240 rollers a year are wanted for the arms of a wafer polisher. Each steadies a conditioning ring that spins on the wet pad. Sizes in mm, heights from the arm's underside.
- Axle: 8 diameter, hanging from the arm. On it are a spacer 11 across from 0 to -4, two sealed stainless 8 x 19 x 6 bearings (698-2RS) from -4 to -16, and the axle's head, 11 across, down to -19.
- Tyre: a 22 x 6 O-ring centred at -15, replaceable by hand. Only the tyre may touch the ring, whose wall stands 17 from the axis.
- Pad: 37 below the arm at its lowest setting.
- Speed: the ring, 127.5 across, turns at up to 241 rpm.
- Load: 175 N on the tyre if the arm is blocked.
- Silica slurry of pH 10 runs and splashes all round; keep it off the bearings.

Slurry is what wears this roller out, so its shape shields the bearings from above and from the side. Below, a gap 4 mm wide stays open round the axle's head, and what splashes up there is left to the lower bearing's own seal. That misses the need to keep slurry off the bearings, and the axle's head must change: 11 mm across for its first 1 mm, against the inner ring, then 18 mm across down to -19. In the 19 mm bore this leaves a gap of 0.5 mm, as round the spacer, and the axle still goes in from below. It is turned from 316 stainless. The top closes in to a 12 mm bore round the 11 mm spacer, 1 mm under the arm, and the skirt reaches 2 mm below the axle's head.

At 241 × 127.5 / 34 = 904 rpm the outer rings turn with the roller, so they are pressed in, 0.012 mm tight. Bearing seat and tyre groove are cut in one chucking, which keeps the tyre running true. A blocked arm loads the lower bearing with 175 × 8 / 6 = 233 N.

The groove's floor is 22 mm across, the O-ring's own bore, and leaves 1.5 mm of wall over the bearings. Above the tyre the body is 29 mm across, 2.5 mm clear of the ring's wall. Below it the lip is only 24.5 mm, so a new tyre stretches 11% to roll on.

CAD program (build123d, mm):

```python
"""Arm roller."""

from build123d import *

BEARING_FIT = 0.012  # a turning ring sits so tight: m5 on a shaft, N7 in a hub
ARM_LOW = 316
ROLLER_D, ROLLER_LOW, TYRE_Z, TYRE = 29, 295, 301, (22, 6)
ROLLER_LIP = 24.5  # the tyre is rolled on over it
ROLLER_BEARING = (8, 19, 6)
ROLLER_BORE = 12
ROLLER_SPACER = 4
CUT = Mode.SUBTRACT


def section(*points):
    """Half section of a round piece: (radius, height), or (radius, height, rounding)."""
    with BuildSketch() as half:
        Polygon(*[point[:2] for point in points], align=None)
        for r, z, rounding in (point for point in points if len(point) == 3):
            fillet(half.vertices().sort_by_distance((r, z, 0))[0], rounding)
    return Plane.XZ * half.sketch


under = ARM_LOW

r, lip, seat = ROLLER_D / 2, ROLLER_LIP / 2, (ROLLER_BEARING[1] - BEARING_FIT) / 2
low, tyre = ROLLER_LOW - under, TYRE_Z - under
with BuildPart() as wheel:
    revolve(section((seat + 0.5, low), (lip - 0.5, low), (lip, low + 0.5), (lip, tyre), (r, tyre), (r, -1.5), (r - 0.5, -1), (ROLLER_BORE / 2, -1),
                    (ROLLER_BORE / 2, 0.5 - ROLLER_SPACER), (seat - 1.5, 0.5 - ROLLER_SPACER), (seat - 1.5, -ROLLER_SPACER), (seat, -ROLLER_SPACER), (seat, low + 1)), Axis.Z)
    with BuildSketch(Plane.XZ), Locations((TYRE[0] / 2 + TYRE[1], tyre)):
        SlotCenterToCenter(TYRE[1], TYRE[1])
    revolve(axis=Axis.Z, mode=CUT)

result = wheel.part
```
